Design the cover that closes the rear of a servo motor's housing and carries its fixed bearing. Datum: the housing's rear face on the shaft axis, plus toward the tail; angles from +x.

- Housing: bore 163, M8 threads at x ±56, y ±77.
- Bearing: 62 outside, from +2 to +18, with a 1 mm shim behind.
- Bearing retainer: 120 across, against your face at 0, entering 2 mm at 61.96; M6 threads on an 88 circle at 22.5° and every 90°.
- Tachogenerator carrier: seated at +22, centred by a 51.96 spigot 2.5 long; M4 screws on a 91 circle at 0° and every 90°.
- Tail drum: bore 124, face at +25; M5 tie screws on a 98 circle at 45° and every 90°, reaching in to +12.

Loads: 0.6 kN across, 1 kN along, 40 N m from the brake. Both joints keep out spray, at up to 115 °C. 2,000 a year.

Five neighbours must share one axis, so the seats are turned and the rest is left as cast. At 2,000 a year a die casting in A380 gives the ribs and bosses directly, with 0.6 mm of stock on the turned faces.

A 7 mm plate, 186 across, sits on the housing. Its spigot is 7 long and has an O-ring groove. Round ears, 10 high, take the M8 screws.

The bearing seat is 19 deep and ends at a 3 mm lip. The lip takes thrust toward the tail: 1 kN over π × 62 × 3 mm² is 1.7 MPa. Its 52 mm bore also centres the carrier.

The web is 4 mm thick, and 6 mm where the retainer's screws pull. Brake torque puts 40/(4 × 0.044) = 227 N across each of them. Eight inner ribs tie the hub to the tail ring, and twenty outer ribs brace that ring, left out beside the M8 heads.

Two shallow notches at the drum's joint let a lever start it off its O-ring.

The model, in FreeCAD:

```python
"""Rear shield."""

import math
import FreeCAD as App
import Part
from FreeCAD import Vector

SLIP, WIDE_SLIP = 0.04, 0.12  # clearance of a spigot, off its diameter: up to 100 across, and above
LEAD_IN = 0.5
STOCK = 0.6  # machining stock on die castings
DRAFT, CORE_DRAFT = 1.5, 2
CLEAR = {4: 4.5, 3: 3.4, 5: 5.5, 6: 6.6, 8: 9}
PITCH = {2.5: 0.45, 3: 0.5, 4: 0.7, 5: 0.8, 6: 1, 8: 1.25, 12: 1.75}
GLAND_DEEP = 1.6
GLAND_WIDE = 2.8
PRY_W, PRY_DEEP, PRY_ANGLES = 8, 1.5, (157.5, 277.5)  # notches to lever the drum off its O-ring
FLANGE_T = 16
HOUSING_L = 388
HOUSING_END = FLANGE_T + HOUSING_L
REAR_SEAT_D = 163
BOLTS = [(x, y) for x in (-56, 56) for y in (-77, 77)]
SPIGOT_L = 7
PLATE_D, PLATE_T = 186, 7
EAR_D, EAR_H = 16, 10
REAR_RING_D, REAR_RING_H, REAR_RING_BORE = 129, 25, 116.5
REAR_RIB_T, REAR_RIB_ANGLES = 4, [a for a in range(0, 360, 15) if a % 180 not in (60, 120)]
REAR_FLOOR, REAR_HUB_D, REAR_HUB_H, REAR_LIP_D, REAR_PAD_D, REAR_RECESS = 6, 74, 22, 52, 102, 2
REAR_BEARING = (30, 62, 16, 40.4, 54)  # 6206, the fixed bearing
OUTER_SHIM = (50.1, 61.8, 1)
RETAINER_SPIGOT = 2
REAR_BEARING_AT = HOUSING_END + RETAINER_SPIGOT
REAR_BEARING_END = REAR_BEARING_AT + REAR_BEARING[2]
REAR_LIP = REAR_BEARING_END + OUTER_SHIM[2] - HOUSING_END
TAIL_SPIGOT_L = 6
TIE_R = 49
TIE_ANGLES = range(45, 360, 90)
TIE_THREAD = 12
RETAINER_SCREW_R, RETAINER_ANGLES = 44, [22.5 + 90 * k for k in range(4)]
CLAMP_R = 45.5
CLAMP_ANGLES = range(0, 360, 90)
CLAMP_THREAD = 9
DRUM_SEATS = (124, 116)
ORIGIN, AXIS = Vector(0, 0, 0), Vector(0, 0, 1)


def lean(length, angle=DRAFT):
    return length * math.tan(math.radians(angle))


def polar(r, angles):
    return [(r * math.cos(math.radians(a)), r * math.sin(math.radians(a))) for a in angles]


def outline(*points):
    """A closed face in the XZ plane through points; a third number rounds that corner."""
    corners = [Vector(p[0], 0, p[1]) for p in points]
    bends = []
    for i, p in enumerate(points):
        corner = corners[i]
        if len(p) > 2:
            back = (corners[i - 1] - corner).normalize()
            onward = (corners[(i + 1) % len(corners)] - corner).normalize()
            half = back.getAngle(onward) / 2
            reach = p[2] / math.tan(half)
            middle = corner + (back + onward).normalize() * (p[2] / math.sin(half) - p[2])
            bends.append((corner + back * reach, middle, corner + onward * reach))
        else:
            bends.append((corner, None, corner))
    edges = []
    for i, (start, middle, end) in enumerate(bends):
        edges.append(Part.LineSegment(bends[i - 1][2], start).toShape())
        if middle is not None:
            edges.append(Part.Arc(start, middle, end).toShape())
    return Part.Face(Part.Wire(edges))


def revolved(*points):
    return outline(*points).revolve(ORIGIN, AXIS, 360)


def band(inner, outer, start, end):
    """The half section of a plain ring."""
    return [(inner, start), (outer, start), (outer, end), (inner, end)]


def spigot(d, root, end):
    """From the shoulder to the end of a spigot: its O-ring groove and its lead-in."""
    r, way, middle = (d - (SLIP if d <= 100 else WIDE_SLIP)) / 2, math.copysign(1, end - root), (root + end) / 2
    near, far, floor = middle - way * GLAND_WIDE / 2, middle + way * GLAND_WIDE / 2, d / 2 - GLAND_DEEP
    return [(r, root), (r, near), (floor, near), (floor, far), (r, far), (r, end - way * LEAD_IN), (r - LEAD_IN, end)]


def seat(d, mouth, floor, lead=LEAD_IN):
    """From the mouth to the floor of a bore, with its lead-in."""
    return [(d / 2 + lead, mouth), (d / 2, mouth + math.copysign(lead, floor - mouth)), (d / 2, floor)]


def rib(side, thickness, draft=DRAFT):
    """A drafted rib along +x with this side view, as thick as given at its lowest edge."""
    left, right = min(p[0] for p in side) - 5, max(p[0] for p in side) + 5
    low, high = min(p[1] for p in side), max(p[1] for p in side) + 1
    foot, crest = thickness / 2, thickness / 2 - lean(high - low, draft)
    section = Part.makePolygon([
        Vector(left, -foot, low), Vector(left, foot, low), Vector(left, crest, high),
        Vector(left, -crest, high), Vector(left, -foot, low)])
    wedge = Part.Face(section).extrude(Vector(right - left, 0, 0))
    view = outline(*side)
    view.translate(Vector(0, -thickness, 0))
    return wedge.common(view.extrude(Vector(0, 2 * thickness, 0)))


def turns(shape, angles):
    return [shape.rotated(ORIGIN, AXIS, a) for a in angles]


def pry_notches(floor, z):
    r, bottom = PRY_W / 2, z - PRY_DEEP
    start, end = floor + r, floor + 2 * PRY_W - r
    slot = Part.Wire([
        Part.LineSegment(Vector(start, -r, bottom), Vector(end, -r, bottom)).toShape(),
        Part.Arc(Vector(end, -r, bottom), Vector(end + r, 0, bottom), Vector(end, r, bottom)).toShape(),
        Part.LineSegment(Vector(end, r, bottom), Vector(start, r, bottom)).toShape(),
        Part.Arc(Vector(start, r, bottom), Vector(floor, 0, bottom), Vector(start, -r, bottom)).toShape()])
    return turns(Part.Face(slot).extrude(Vector(0, 0, PRY_DEEP)), PRY_ANGLES)


def tapped(d, depth):
    """A blind tapped hole from z = 0 downward, with the tap drill's run-out and point."""
    core, drilled = (d - PITCH[d]) / 2, depth + 2 * PITCH[d]
    return revolved((0, 0), (d / 2, 0), (d / 2, -depth), (core, -depth), (core, -drilled), (0, -drilled - lean(core, 20)))


def cast_rear_shield():
    s, ring, inside, hub, bore = STOCK, REAR_RING_D / 2, REAR_RING_BORE / 2, REAR_HUB_D / 2, REAR_BEARING[1] / 2
    top, lip, collar = REAR_RING_H + TAIL_SPIGOT_L + s, REAR_LIP - s, DRUM_SEATS[0] / 2 + s
    body = revolved(
        (REAR_SEAT_D / 2 + 4, -s), (REAR_SEAT_D / 2 + 4, PLATE_T), (ring + lean(REAR_RING_H - PLATE_T), PLATE_T, 1.5), (ring, REAR_RING_H + s),
        (collar + 0.2, REAR_RING_H + s), (collar, top), (inside, top), (inside - lean(top - REAR_FLOOR, CORE_DRAFT), REAR_FLOOR, 1.5),
        (hub + 0.6, REAR_FLOOR, 1.5), (hub, REAR_HUB_H + s), (REAR_LIP_D / 2 - 0.4, REAR_HUB_H + s), (REAR_LIP_D / 2 - 0.7, lip),
        (bore - 1, lip, 0.8), (bore - 0.3, -s), (REAR_PAD_D / 2, -s), (REAR_PAD_D / 2 + 1, REAR_RECESS, 1), (REAR_SEAT_D / 2 - 5, REAR_RECESS, 1.5),
        (REAR_SEAT_D / 2 - 4.3, -SPIGOT_L - s), (REAR_SEAT_D / 2 + 0.5, -SPIGOT_L - s), (REAR_SEAT_D / 2 + 0.8, -s))
    # the plate's rim, with its seam inside an ear
    rim = revolved(
        (REAR_SEAT_D / 2 + 2, -s), (PLATE_D / 2, -s), (PLATE_D / 2 - lean(PLATE_T), PLATE_T, 1), (REAR_SEAT_D / 2 + 2, PLATE_T))
    x, y = BOLTS[-1]
    body = body.fuse(rim.rotated(ORIGIN, AXIS, math.degrees(math.atan2(y, x)))).removeSplitter()

    parts = turns(rib([(ring - 1, PLATE_T - 1), (PLATE_D / 2 - 1.5, PLATE_T - 1), (PLATE_D / 2 - 1.5, PLATE_T), (ring - 1, REAR_RING_H - 0.5)], REAR_RIB_T),
                  REAR_RIB_ANGLES)
    parts += turns(rib(band(hub - 1, inside + 1, REAR_FLOOR - 1, REAR_HUB_H - 6), 3, CORE_DRAFT), [*TIE_ANGLES, *CLAMP_ANGLES])
    # bosses for the tie screws and the carrier's M4 screws
    boss_h = REAR_HUB_H + s - REAR_FLOOR + 1
    for r, places in ((5.2, polar(TIE_R, TIE_ANGLES)), (4.6, polar(CLAMP_R, CLAMP_ANGLES))):
        parts += [Part.makeCone(r, r - lean(boss_h), boss_h, Vector(x, y, REAR_FLOOR - 1)) for x, y in places]
    parts += [Part.makeCone(EAR_D / 2, EAR_D / 2 - lean(EAR_H), EAR_H + s, Vector(x, y, -s)) for x, y in BOLTS]
    cores = [Part.makeCone(3.6, 4.2, EAR_H + s, Vector(x, y, -s)) for x, y in BOLTS]
    return body.multiFuse(parts).removeSplitter().cut(cores)


far, top = PLATE_D / 2 + EAR_D, REAR_RING_H + TAIL_SPIGOT_L
shield = cast_rear_shield()
shield = shield.cut(revolved(
    (far, 0), *spigot(REAR_SEAT_D, 0, -SPIGOT_L), (REAR_PAD_D / 2 + 1, -SPIGOT_L), (REAR_PAD_D / 2 + 1, 0), *seat(REAR_BEARING[1], 0, REAR_LIP),
    *seat(REAR_LIP_D, REAR_HUB_H, REAR_LIP)[::-1], (TIE_R + 6.5, REAR_HUB_H), (TIE_R + 6.5, top), *spigot(DRUM_SEATS[0], REAR_RING_H, top)[::-1],
    (far, REAR_RING_H), (far, 40), (0, 40), (0, -10), (far, -10)))

cuts = pry_notches(DRUM_SEATS[0] / 2 + 0.2, REAR_RING_H)
cuts += [Part.makeCylinder(CLEAR[8] / 2, 60, Vector(x, y, -15)) for x, y in BOLTS]
cuts += [Part.makeCylinder(CLEAR[6] / 2, 60, Vector(x, y, -15)) for x, y in polar(RETAINER_SCREW_R, RETAINER_ANGLES)]
cuts += [tapped(5, TIE_THREAD).translated(Vector(x, y, REAR_HUB_H)) for x, y in polar(TIE_R, TIE_ANGLES)]
cuts += [tapped(4, CLAMP_THREAD).translated(Vector(x, y, REAR_HUB_H)) for x, y in polar(CLAMP_R, CLAMP_ANGLES)]

result = shield.cut(cuts).removeSplitter()
Part.show(result)
```
